Top and end skin of a robot's electronics bay, lifted off to reach the fuses. Datum: the robot's middle, x to the rear, heights from the ground, in mm.

- Side plates' inner faces: y ±256. End walls: out to x ±398; the skin must shield them down to 305 and stay within ±435. The floor under them reaches x ±411, its top at 308.
- Supports: tops at 377, M5 nuts at x ±83 and ±250, y ±189; 10 mm holes at the same x, y ±160, give the rails' nuts room.
- Payload rails: M4 screws at the same x, y ±160; 1,470 N in all, directly over the supports.
- Two 22 mm push buttons at (358, ±226); an M30 cable collar at (370, 0).
- Rear sockets, 24 across, at y 0 and ±45, 351 high, reaching out to x = 411, need a hand-opened hatch, 184 × 39, with M4 thumb screws at y ±85.
- A light strip, 196 × 4, in each end, facing down and out.
- Rain, kept out by 3 mm foam tape on the side plates and on the end walls' tops, at 375, and by closed nuts under the rails; low mass matters. 200 a year.

One sheet with four bends covers top and ends without a seam. In 3 mm 5052 it weighs about 4 kg; steel would weigh 11.5. This alloy also bends well and resists weather under its powder coat.

The sheet is 508 mm wide, 2 mm clear of each side plate. Its ends slope out to x = ±428 mm at 327 mm high, then tuck back to ±416 mm at 305 mm. The slope gives the sockets room and a face for the hatch; the tucked face carries the light strip's slot. The bends have a 4 mm inner radius.

The tucked edge's inner corner, at x = ±413.4 mm, clears the floor's edge, and the sockets when the skin is lifted, by 2.4 mm. An error of 1° at the upper bend moves it 1.3 mm, so a lower edge at ±414 mm, which leaves only 0.5 mm, would be too close.

The socket opening is 150 × 33 mm, so the hatch overlaps it by 17 mm at the ends and 3 mm above and below. Deck screws get 6 mm holes for play. The rail and hatch holes are 5.4 mm for M4 self-clinching nuts, which stay on the deck when it is lifted off.

CAD program (OpenSCAD, mm):

```openscad
// Deck cover.

$fn = 96;
eps = 0.1;

DECK_Z = 380;
DECK_Y = 256;
CLEAR_M5 = 5.5;
CLINCH_HOLE_M4 = 5.4;  // self-clinching nuts, where the sheet is too thin to tap
DECK_T = 3;
CROSS_X = [83, 250];  // deck screws and crossmembers
DECK_SCREW_Y = 189;
NOSE = [[413, DECK_Z], [428, 327], [416, 305]];  // the lower edge passes the floor and the sockets with 2.4 to spare
NOSE_R = 4;
DECK_GAP = 2;
HATCH_S = 29.5;
HATCH_OPENING = [150, 33];
HATCH_R = 4;
KNOB_Y = 85;
KNOB_S = 42;
STRIP = [196, 4];
STRIP_S = 15;
BUTTON_X = 358;  // 22 mm panel holes, IEC 60947-5-1
BUTTON_Y = 226;
BUTTON_D = 22;
COLLAR_X = 370;
COLLAR_THREAD = 30;
RAIL_Y = 160;

BEND_STEPS = 24;
HALF_SECTION = concat([[0, DECK_Z]], NOSE);  // corners of the outer face, from the middle to the lower edge

function reverse(v) = [for (i = [len(v) - 1:-1:0]) v[i]];
function unit(a) = [cos(a), sin(a)];

// Direction of the outward normal of segment i of the half section.
function normal_angle(i) =
    let (d = HALF_SECTION[i + 1] - HALF_SECTION[i]) atan2(d[0], -d[1]);

// Centre of the bend at corner i, common to its inner and outer faces.
function bend_centre(i) =
    let (a = unit(normal_angle(i - 1)), b = unit(normal_angle(i)))
    HALF_SECTION[i] - (NOSE_R + DECK_T) * (a + b) / (1 + a * b);

// One face of the sheet, with bends of radius r.
function half_face(r) = concat(
    [for (i = [1, 2], k = [0:BEND_STEPS])
        let (a = normal_angle(i - 1), b = normal_angle(i))
        bend_centre(i) + r * unit(a + (b - a) * k / BEND_STEPS)],
    [HALF_SECTION[3] - (NOSE_R + DECK_T - r) * unit(normal_angle(2))]
);
function face_points(r) =
    let (h = half_face(r)) concat([for (p = reverse(h)) [-p[0], p[1]]], h);

// The section of bent sheet: NOSE_R is the inner radius.
module band() {
    polygon(concat(face_points(NOSE_R + DECK_T), reverse(face_points(NOSE_R))));
}

// On the outside of the deck's sloped (0) or tucked-in (1) end face, s down from its upper corner; z points out.
module on_nose(face, s) {
    d = NOSE[face + 1] - NOSE[face];
    p = NOSE[face] + d / norm(d) * s;
    translate([p[0], 0, p[1]])
        rotate([0, 90 - normal_angle(face + 1), 0])
            rotate([0, 0, 90])
                children();
}

// Cuts a profile through the sheet below z = 0.
module through_sheet() {
    translate([0, 0, -DECK_T - eps])
        linear_extrude(height = DECK_T + 2 * eps)
            children();
}

module deck_hole(x, y, d) {
    translate([x, y, DECK_Z])
        through_sheet()
            circle(d = d);
}

module slot(length, width) {
    hull()
        for (a = [-1, 1])
            translate([a * (length - width) / 2, 0])
                circle(d = width);
}

module deck() {
    difference() {
        rotate([90, 0, 0])
            linear_extrude(height = 2 * (DECK_Y - DECK_GAP), center = true)
                band();

        for (x = CROSS_X, a = [-1, 1], b = [-1, 1]) {
            deck_hole(a * x, b * DECK_SCREW_Y, CLEAR_M5 + 0.5);
            deck_hole(a * x, b * RAIL_Y, CLINCH_HOLE_M4);
        }
        for (b = [-1, 1])
            deck_hole(BUTTON_X, b * BUTTON_Y, BUTTON_D + 0.4);
        deck_hole(COLLAR_X, 0, COLLAR_THREAD + 0.4);

        on_nose(0, HATCH_S)
            through_sheet()
                offset(r = HATCH_R)
                    square([HATCH_OPENING[0] - 2 * HATCH_R, HATCH_OPENING[1] - 2 * HATCH_R], center = true);

        on_nose(0, KNOB_S)
            through_sheet()
                for (a = [-1, 1])
                    translate([a * KNOB_Y, 0])
                        circle(d = CLINCH_HOLE_M4);

        for (m = [0, 1])
            mirror([m, 0, 0])
                on_nose(1, STRIP_S)
                    through_sheet()
                        slot(STRIP[0] + 0.6, STRIP[1] + 0.6);
    }
}

deck();
```
